A spraying drone lands on two skids, and this is the left one, 500 a year. Coordinates are millimetres from a point on the ground under the centreline: x to the left, y aft, z up. The skid hangs from two sockets of 25.3 mm bore that reach 46 mm down from the frame at (167, -221, 543) and (167, 252, 489), their lower ends leaning 6.5° forward; an M5 bolt crosses each, 20 mm below the frame. Rubber feet, 84 mm long, clamp round it at (266, -333, 24) and (266, 316, 24). Cross braces to the other skid meet the legs at z = 324 in front and 228 behind, with M4 bolts 24 mm above and below. A hard landing puts 420 N on each leg, and the ground may be stubble.

Both sockets and both feet can lie on one continuous tube, so I bend the skid in one piece: no welds to weaken the metal, and no joints near the ground.

The sockets set 25 mm outside. The front foot stands 149 mm off its socket in plan, so a leg sees 420 × 0.149 = 63 N m. With a 1.5 mm wall the section modulus is 614 mm³ and the stress 102 MPa, against a yield of about 240 for 6061-T6. The tube is bent soft, in T4, and aged to T6 afterwards.

There are ten bends, all of 50 mm radius, so one bending die does them. The legs splay 12° outward. Between the feet the runner rises until its axis is 128 mm up, so stubble there stays clear and the feet alone touch the ground. Bolt holes are drilled in a jig after bending.

CAD program (CadQuery, mm):

```python
"""Left skid."""

import math
import cadquery as cq

MID_Y, MID_Z, SLOPE = 27, 548, 6.5  # middle of the side beams, which fall toward the tail
BEAM_H = 66
LEG_D, LEG_T, LEG_R, LEG_X, LEG_SPLAY, LEG_NECK = 25, 1.5, 50, 167, 12, 72
LEG_S, KNEES = (-246, 230), ((-430, 135), (419, 122))
FOOT_X = 266
FOOT_R = 24
HUMP_X = 246
HUMP_Z = 128
SOCKET_BOLT = 20
BRACE_Z = (324, 228)
TEE_BOLT = 24

X = cq.Vector(1, 0, 0)
NORMAL = cq.Vector(0, math.sin(math.radians(SLOPE)), math.cos(math.radians(SLOPE)))
BEAM = cq.Plane(origin=(0, MID_Y, MID_Z), xDir=X, normal=NORMAL)


def skid_corners():
    ends = [BEAM.toWorldCoords((LEG_X, s, -BEAM_H / 2)) for s in LEG_S]
    necks = [p - NORMAL * LEG_NECK for p in ends]
    splay = math.tan(math.radians(LEG_SPLAY))
    knees = [cq.Vector(LEG_X + math.hypot(y - p.y, z - p.z) * splay, y, z) for p, (y, z) in zip(necks, KNEES)]
    runner = [
        (FOOT_X, -416, FOOT_R),
        (FOOT_X, -270, FOOT_R),
        (HUMP_X, -182, HUMP_Z),
        (HUMP_X, 153, HUMP_Z),
        (FOOT_X, 248, FOOT_R),
        (FOOT_X, 401, FOOT_R),
    ]
    return [ends[0], necks[0], knees[0], *[cq.Vector(*p) for p in runner], knees[1], necks[1], ends[1]]


corners = skid_corners()
path = cq.Wire.makePolygon(corners).fillet(LEG_R)

result = (
    cq.Workplane(cq.Plane(origin=corners[0], xDir=X, normal=-NORMAL))
    .circle(LEG_D / 2)
    .circle(LEG_D / 2 - LEG_T)
    .sweep(path, transition="transformed")
)

# socket bolts, across the top of each leg
for end in (corners[0], corners[-1]):
    bolt = (
        cq.Workplane("YZ", origin=end - NORMAL * SOCKET_BOLT)
        .circle(5.5 / 2)
        .extrude(LEG_D / 2 + 0.5, both=True)
    )
    result = result.cut(bolt)

# tee bolts, above and below each brace
for neck, knee, z in ((corners[1], corners[2], BRACE_Z[0]), (corners[-2], corners[-3], BRACE_Z[1])):
    up = (neck - knee).normalized()
    tee = cq.Plane(origin=knee + up * ((z - knee.z) / up.z), xDir=up, normal=X.cross(up))
    bolts = (
        cq.Workplane(tee)
        .pushPoints([(TEE_BOLT, 0), (-TEE_BOLT, 0)])
        .circle(4.5 / 2)
        .extrude(LEG_D / 2 + 0.5, both=True)
    )
    result = result.cut(bolts)
```
